Two upright walls carry wing, tank and undercarriage loads through a drone's fuselage. Design one. Datum: x aft of the firewall, z above the thrust line.
- Wing sleeves pass through: 42 mm at (541.4, 77.8), 22 mm at (661.2, 70.4). The larger brings 660 N.
- Cross frames at x 196–200 and 822–830 have 24 mm slots at z −40 and 35. Frames at x 335–341 and 590–594 half-lap at z 60.
- Floors 4 mm thick, with 24 mm tabs: top z −40 at x 230, 306; top z −85 at x 380, 520, 640, 760. A 4 mm stop at x 779 has tabs at z −55, 15.
- Undercarriage plate: 88 mm long about x 280, top z −75. Its bracket takes M5 at x 240, 280, 320, z −58, with 560 N.
- Hatch rim's underside: z 92 at x 200, rising to 110 at x 822. The rim can be slotted.
- Hoses need 14 mm at (392, 72) and (796, −17); a 10 mm filter is tied on at (438, 81).
- Deck, belly skin: outer limits, for walls that fill 100 to 104 mm each side of the fuselage's middle. From x 801 aft a 0.5 mm strap lines the belly skin.
- Fuel vapour, damp. 300 a year.

Nearly every neighbour meets this wall at a slot or a hole, so I make it a flat plate: 4 mm birch plywood, laser-cut and sealed except where it is glued. The same plate serves left and right.

Slots have 0.1 mm of play each side, and the sleeve holes are 0.3 mm over size for glue. On 42 x 4 mm of wood, 660 N is only 3.9 MPa.

The top edge follows the hatch rim, but there it would leave just 3 mm of wood over the main sleeve. So an ear 88 mm wide rises through the rim to the deck at that point. Below the sleeve, 37 mm of wood stays before the next opening.

Five rounded windows take out weight between the joints. The undercarriage plate fits a notch in the lower edge and bears upward on wood, and the three M5 holes spread the bracket's load along the frame.

The model, in CadQuery:

```python
"""Side frame, drawn flat: x runs aft from the firewall, y up from the thrust line, and the plate's thickness lies half each side of z = 0."""

import math
import cadquery as cq

BOND = 0.15  # glue line to a skin
PLAY = 0.1  # each side of a tab in its slot
THIN_PLY, PLY, THICK_PLY, HEAVY_PLY = 3, 4, 6, 9
HULL = (
    (0, -54, 64, 74, 46, 36, 66, 18, 24, 40),
    (60, -72, 92, 109, 49, 55, 82, 20, 12, 44),
    (140, -84, 112, 141, 54, 76, 96, 21, 7, 45),
    (260, -94, 124, 159, 62, 93, 112, 22, 6, 45),
    (420, -101, 131, 165, 68, 104, 127, 22, 6, 45),
    (600, -104, 135, 166, 65, 108, 133, 22, 6, 45),
    (800, -98, 131, 161, 57, 104, 124, 22, 6, 42),
    (1050, -80, 104, 124, 47, 79, 109, 20, 6, 36),
    (1300, -64, 71, 82, 37, 48, 92, 17, 6, 28),
    (1440, -55, 49, 57, 31, 29, 87, 14, 6, 18),
    (1510, -51, 38, 44, 28, 18, 98, 12, 6, 11),
    (1560, -48, 30, 35, 27, 12, 120, 11, 6, 7),
    (1620, -43, 23, 28, 25, 8, 142, 9, 6, 5),
    (1700, -36, 16, 20, 24, 7, 150, 7, 6, 4),
    (1820, -27, 8, 11, 22, 7, 150, 5, 6, 4),
)
HULL_WALL = 1.7
BELLY_SLOPE, DECK_SLOPE = 1.5, 2
SEAM_X = 826  # where the front and rear skins of the fuselage meet
STRIP_THICK = 0.5
SEAM_STRAP = 50
WING_ROOT = (406, 178, 70)
INCIDENCE, DIHEDRAL = 2, 0.5
FRONT_HATCH = ((228, 82, 96), (772, 97, 112))
GEAR_X, GEAR_SEAT = 280, -84
NOSE_FRAME = 196
TANK_FRAMES = (335, 590)
SEAM_FRAME = SEAM_X - PLY
SIDE_Y = 102
HALF_LAP_Z = 60
PACK_FLOOR = -40
TANK_FLOOR = -85
TAB = 24
SIDE_TABS = (-40, 35)
PACK_TABS = (230, 306)
TANK_FLOOR_TABS = (380, 520, 640, 760)
TANK_STOP = 779
TANK_STOP_TABS = (-55, 15)
GEAR_PLATE = 88
ANGLE_BOLTS = (-40, 0, 40)
ANGLE_BOLT_HEIGHT = 17
JOINER_EAR = 88  # over the main sleeve the side frames rise through the rim to the deck
JOINERS = {"Main": (135, 12.5, 40), "Rear": (255, 9.3, 20)}  # x and z at the root, diameter
SLEEVE_WALL = 1
SEAT_PLAY = 0.3
M5_CLEAR = 5.3
TANK_NECK = (392, 42, 12)
HOSE_WAY = (72, 14)  # beside the neck, through the side frames: height, diameter
VENT_AT, VENT_WAY = (794, 40), -17  # the height at which its hose comes back through the side frame
FILTER_AT = (438, 81)
FILTER_D = 10
TIE_WIDTH = 4.8


def tan(angle):
    return math.tan(math.radians(angle))


def between(a, b, share):
    return a + (b - a) * share


def bending(rows):
    """Second derivatives of a batten laid through the rows."""
    step = [b[0] - a[0] for a, b in zip(rows, rows[1:])]
    columns = []
    for k in range(1, len(rows[0])):
        slope = [(b[k] - a[k]) / h for a, b, h in zip(rows, rows[1:], step)]
        lead, load = [0], [0]
        for i in range(1, len(step)):
            pivot = 2 * (step[i - 1] + step[i]) - step[i - 1] * lead[-1]
            lead.append(step[i] / pivot)
            load.append((6 * (slope[i] - slope[i - 1]) - step[i - 1] * load[-1]) / pivot)
        bend = [0]
        for a, b in zip(lead[::-1], load[::-1]):
            bend.append(b - a * bend[-1])
        columns.append(bend[::-1])
    return columns


def faired(rows, x):
    """The columns of a table of offsets at x, on fair curves through its rows."""
    i = min(max(sum(row[0] < x for row in rows) - 1, 0), len(rows) - 2)
    step = rows[i + 1][0] - rows[i][0]
    b = (x - rows[i][0]) / step
    a = 1 - b
    return [
        a * rows[i][k + 1] + b * rows[i + 1][k + 1] + ((a**3 - a) * m[i] + (b**3 - b) * m[i + 1]) * step**2 / 6
        for k, m in enumerate(bending(rows))
    ]


def hull_corners(x):
    keel, bilge, chine, chine_z, deck, crown = faired(HULL, x)[:6]
    return [
        cq.Vector(0, keel),
        cq.Vector(bilge, keel + bilge * tan(BELLY_SLOPE)),
        cq.Vector(chine, chine_z),
        cq.Vector(deck, crown - deck * tan(DECK_SLOPE)),
        cq.Vector(0, crown),
    ]


def hull_facets(x):
    """Belly, side, shoulder and deck at x: a point (y, z), the outward direction, and how fast the facet moves out along x."""
    here, ahead, behind = (hull_corners(x + step) for step in (0, -0.5, 0.5))
    facets = []
    for k in range(4):
        run = (here[k + 1] - here[k]).normalized()
        outward = cq.Vector(run.y, -run.x)
        facets.append((here[k], outward, outward.dot(behind[k] + behind[k + 1] - ahead[k] - ahead[k + 1]) / 2))
    return facets


def hull_outline(x, wall):
    """The whole section at x, wall inside the skin."""
    facets = hull_facets(x)
    walls = [wall * math.hypot(1, rate) for _, _, rate in facets]
    lines = [(n.x, n.y, n.dot(point) - inset) for (point, n, _), inset in zip(facets, walls)]
    middle = (1, 0, 0)
    corners = [
        cq.Vector(x, (c * e - b * f) / (a * e - b * d), (a * f - c * d) / (a * e - b * d))
        for (a, b, c), (d, e, f) in zip([middle] + lines, lines + [middle])
    ]
    edges, start = [], corners[0]
    for k, radius in enumerate(faired(HULL, x)[6:], 1):
        back, on = (corners[k - 1] - corners[k]).normalized(), (corners[k + 1] - corners[k]).normalized()
        radius, half = radius - (walls[k - 1] + walls[k]) / 2, back.getAngle(on) / 2
        a, b = (corners[k] + run * (radius / math.tan(half)) for run in (back, on))
        crest = corners[k] + (back + on).normalized() * (radius / math.sin(half) - radius)
        edges += [cq.Edge.makeLine(start, a), cq.Edge.makeThreePointArc(a, crest, b)]
        start = b
    edges.append(cq.Edge.makeLine(start, corners[4]))
    return cq.Wire.assembleEdges(edges + [edge.mirror("XZ") for edge in edges[::-1]])


def hull(x0, x1, wall):
    count = max(round((x1 - x0) / 28), 3)
    return cq.Solid.makeLoft([hull_outline(between(x0, x1, k / count), wall) for k in range(count + 1)])


def belly_height(x, y):
    point, n, _ = hull_facets(x)[0]
    return point.y - n.x * (y - point.x) / n.y


SKIN = HULL_WALL + BOND  # from the outside of the fuselage to what is bonded into it
WING_PLACE = cq.Location(WING_ROOT, (1, 0, 0), DIHEDRAL) * cq.Location((0, 0, 0), (0, 1, 0), INCIDENCE)
JOINER_AT = {name: (WING_PLACE * cq.Location((x, 0, z))).toTuple()[0] for name, (x, z, _) in JOINERS.items()}
GEAR_PLATE_TOP = GEAR_SEAT + HEAVY_PLY


def sleeve_d(name):
    return JOINERS[name][2] + 2 * SLEEVE_WALL


def rim_height(hatch, x):
    """The underside of a hatch's rim plate."""
    (x0, _, z0), (x1, _, z1) = hatch
    return between(z0, z1, (x - x0) / (x1 - x0)) - THIN_PLY - PLAY


def make_side_frame():
    x0, x1, strap = NOSE_FRAME + PLY, SEAM_FRAME, SEAM_X - SEAM_STRAP / 2 - 1
    middle = SIDE_Y + PLY / 2
    ear = [JOINER_AT["Main"][0] + reach * JOINER_EAR / 2 for reach in (1, -1)]
    top = [(x, rim_height(FRONT_HATCH, x)) for x in (x1, *ear, x0)]
    foot = [(x, belly_height(x, middle) + SKIN + STRIP_THICK + PLAY) for x in (strap, x1)]

    # the fuselage laid on its side, with the middle of the plate at z = 0
    body = hull(x0 - 20, x1 + 20, SKIN).rotate((0, 0, 0), (1, 0, 0), -90).translate((0, 0, middle))
    section = cq.Face.makePlane(5000, 5000).intersect(body)
    limits = [(x0, -200), (strap, -200), *foot, *top[:2], *((x, 200) for x in ear), *top[2:], (x0, -200)]

    side = (
        cq.Sketch()
        .face(section)
        .polygon(limits, mode="i")
        .push([((NOSE_FRAME + SEAM_X + PLY) / 2, z) for z in SIDE_TABS])
        .rect(SEAM_X + PLY - NOSE_FRAME, TAB)
        .clean()
    )
    for x, thick in zip(TANK_FRAMES, (THICK_PLY, PLY)):
        side.push([(x + thick / 2, HALF_LAP_Z + 50)]).rect(thick + 2 * PLAY, 100, mode="s")
    floor_slots = [(x, PACK_FLOOR - PLY / 2) for x in PACK_TABS] + [(x, TANK_FLOOR - PLY / 2) for x in TANK_FLOOR_TABS]
    side.push(floor_slots).rect(TAB + 2 * PLAY, PLY + 2 * PLAY, mode="s")
    side.push([(TANK_STOP + PLY / 2, z) for z in TANK_STOP_TABS]).rect(PLY + 2 * PLAY, TAB + 2 * PLAY, mode="s")
    side.push([(GEAR_X, GEAR_PLATE_TOP - 25)]).rect(GEAR_PLATE + 2 * PLAY, 50, mode="s")
    side.push([(GEAR_X + x, GEAR_PLATE_TOP + ANGLE_BOLT_HEIGHT) for x in ANGLE_BOLTS]).circle(M5_CLEAR / 2, mode="s")
    for name in ("Main", "Rear"):
        x, _, z = JOINER_AT[name]
        side.push([(x, z)]).circle((sleeve_d(name) + SEAT_PLAY) / 2, mode="s")
    side.push([(TANK_NECK[0], HOSE_WAY[0]), (VENT_AT[0] + 2, VENT_WAY)]).circle(HOSE_WAY[1] / 2, mode="s")
    # two slots, for a tie round the filter
    reach = (FILTER_D + PLY - 1) / 2
    side.push([(FILTER_AT[0], FILTER_AT[1] + z) for z in (-reach, reach)]).rect(TIE_WIDTH + 2, PLY, mode="s")
    for x, z, width, height in ((268, 16, 90, 84), (420, -2, 110, 116), (530, -20, 70, 80), (652, -16, 84, 90), (740, 16, 52, 150)):
        window = cq.Workplane("XY").rect(width - 40, height - 40).offset2D(20).val()
        side.push([(x, z)]).face(window, mode="s")
    side.reset()

    return cq.Workplane("XY").placeSketch(side).extrude(PLY / 2, both=True)


result = make_side_frame()
```
